- Two of these, 84 mm apart, carry a folding camera wing on the side of a field robot's head.
- From the pivot's axis, x outward and z up: the head's flat side is at x -22, in aluminium 6061.
- Pins, all 12 mm: the pivot at 0, 0; a lock pin at 0, -167 with the wing level; the same lock pin at 60, 0 with the wing folded upright.
- The wing swings between the two ribs.
- Wing level: 22 N m of weight, three times that on bumps.
- Wing upright: up to 10 N m on rough ground.
- Worst case: the tip, 1.7 m out, catches a post. The wing bends at 245 N, and by then one rib is pulled away from the head and the other pushed against it with 4.5 kN, shared by pivot and lock pin.
- Outdoors, 40 a year.

The caught tip decides the shape, as its 4.5 kN runs straight outward from the head. Each pin therefore gets its own broad foot, directly in line with the weld. Between the feet the edge is cut back to 12 mm from the head, since no pin bears there.

I cut the rib by laser from 8 mm 6061-T6. With half the load on each pin, the bearing pressure is 2,250 / (12 × 8) = 23 MPa. The weld runs 209 mm along the head.

For the upright wing, a horn reaches out to x 75, past the parking hole. 10 N m at 60 mm gives 167 N there, or 83 N for each rib, so the horn can narrow toward its tip.

All three holes are 12.1 mm, so the pins slide by hand. They are drilled through both ribs in line after welding, because welding would pull separately drilled holes out of line.

The model, in build123d:

```python
"""Hinge rib, drawn flat: the origin is on the pivot's axis at mid-thickness, x runs outward, y is the brief's z (up), and z runs through the thickness."""

from build123d import *

HEAD_HALF = 135
WING_PIVOT_X = 157
WING_PIVOT_Z = 1462
WING_LOCK_Z = 1295
HINGE_T = 8
PIVOT_HOLE = 12.1
LOCK_HOLE = 12.1
PARK_R = 60  # the lock pin's second hole, which holds the wing upright


def outline(points):
    """A closed outline; a corner with a third number is rounded to it."""
    face = Face(Wire.make_polygon([(p[0], p[1], 0) for p in points]))
    for p in points:
        if len(p) > 2:
            face = face.fillet_2d(p[2], [face.vertices().sort_by_distance((p[0], p[1], 0))[0]])
    return face


def datum(a, b):
    """A sketch plane on which the place (a, b) is the piece's origin."""
    return Plane(origin=(-a, -b, 0))


def holes(d, places):
    with Locations(*places):
        Circle(d / 2, mode=Mode.SUBTRACT)


out, waist, park, low, high = WING_PIVOT_X + 17, HEAD_HALF + 12, WING_PIVOT_X + PARK_R, WING_LOCK_Z, WING_PIVOT_Z
with BuildPart() as rib:
    with BuildSketch(datum(WING_PIVOT_X, WING_PIVOT_Z)):
        add(outline([(HEAD_HALF, low - 18), (out, low - 18, 16), (out, low + 14, 16), (waist, low + 40, 20),
                     (waist, high - 28, 20), (park + 15, high - 13, 14), (park + 15, high + 14, 14), (HEAD_HALF, high + 24)]))
        holes(PIVOT_HOLE, [(WING_PIVOT_X, high)])
        holes(LOCK_HOLE, [(WING_PIVOT_X, low), (park, high)])
    extrude(amount=HINGE_T / 2, both=True)

result = rib.part
```
